- Drives the levelling cradle of a parcel drone from a servo. 100 a year.
- Datum: the underside of the servo's ears, along its output axis.
- Servo: 25-tooth spline, 5.9 mm across, from 12.0 to 15.4 mm; an M3 thread in its end; a shoulder 8 mm across at 12.0 mm, which turns with it and seats the part; the case's fixed boss below, up to 11.6 mm. Torque 3.2 N m at stall, about 1 N m steady.
- Mating wheel: anodised 7075 aluminium, 60 teeth, module 1, 20° pressure angle, from 16.3 to 22.3 mm, 40 mm from the servo's axis.
- The cradle's side plate begins at 27.3 mm. A washer and a screw head 2.5 mm high together go between.
- It swings back and forth all through the flight, with little grease, and must come off for a change of servo.

A centre distance of 40 mm with 60 teeth of module 1 leaves 20 teeth here. The wheel lies beyond the end of the spline, so the part needs a hub reaching back toward the servo.

At stall the tooth force is 3.2 N m / 10 mm = 320 N. Over the wheel's 6 mm width that is about 170 MPa at the tooth root, and about 50 MPa in steady work. Free-cutting brass carries this and broaches cleanly; its wear against the anodised wheel has to be tested.

The blank is turned, broached and then hobbed. The teeth are 7 mm wide, so they cover the wheel on both sides. The hub is 12 mm across and 3.5 mm long, and covers the whole 3.4 mm of spline with a 3 mm wall. The serration is cut 0.03 mm larger all round, a push fit, and runs right through for the screw. Teeth are 0.08 mm thin to keep a little backlash.

CAD program (FreeCAD, mm):

```python
"""Pinion. Broached for the servo's spline; a screw holds it on.
z = 0 is the face away from the servo, 22.5 mm from the underside of its ears, and z runs back toward the servo."""

import math
import FreeCAD as App
import Part
from FreeCAD import Vector

MODULE = 1
PINION_TEETH = 20
BACKLASH = 0.08
PINION_W = 7
PINION_L = 10.5
SPLINE_D = 5.9


def polar(radius, angle):
    return Vector(radius * math.cos(math.radians(angle)), radius * math.sin(math.radians(angle)), 0)


def gear_outline(teeth):
    """Involute teeth of 20 degrees, one of them on +x."""
    pitch = MODULE * teeth / 2
    base, root, tip = pitch * math.cos(math.radians(20)), pitch - 1.25 * MODULE, pitch + MODULE
    involute = lambda r: math.tan(a := math.acos(min(base / r, 1))) - a
    half = lambda r: math.degrees((math.pi * MODULE / 2 - BACKLASH) / (2 * pitch) + involute(pitch) - involute(r))
    low, edges = max(base, root), []
    for turn in (360 * k / teeth for k in range(teeth)):
        if low > root:
            edges.append(Part.makeLine(polar(root, turn - half(low)), polar(low, turn - half(low))))
        edges.append(Part.Arc(*(polar(r, turn - half(r)) for r in (low, pitch, tip))).toShape())
        edges.append(Part.makeLine(polar(tip, turn - half(tip)), polar(tip, turn + half(tip))))
        edges.append(Part.Arc(*(polar(r, turn + half(r)) for r in (tip, pitch, low))).toShape())
        if low > root:
            edges.append(Part.makeLine(polar(low, turn + half(low)), polar(root, turn + half(low))))
        edges.append(Part.makeLine(polar(root, turn + half(low)), polar(root, turn + 360 / teeth - half(low))))
    return Part.Face(Part.Wire(edges))


PINION_HUB, SPLINE_TEETH, SPLINE_DEPTH, SPLINE_PLAY = 12, 25, 0.3, 0.03


def serration(play=0.0):
    """The corners of the servo's 25T spline."""
    return [polar(SPLINE_D / 2 + play - SPLINE_DEPTH * (k % 2), 180 * k / SPLINE_TEETH) for k in range(2 * SPLINE_TEETH)]


pinion = gear_outline(PINION_TEETH).extrude(Vector(0, 0, PINION_W))
hub = Part.makeCylinder(PINION_HUB / 2, PINION_L - PINION_W, Vector(0, 0, PINION_W))
pinion = pinion.fuse(hub)

corners = serration(SPLINE_PLAY)
spline = Part.Face(Part.makePolygon(corners + corners[:1])).extrude(Vector(0, 0, PINION_L))
pinion = pinion.cut(spline).removeSplitter()

result = pinion
Part.show(result)
```
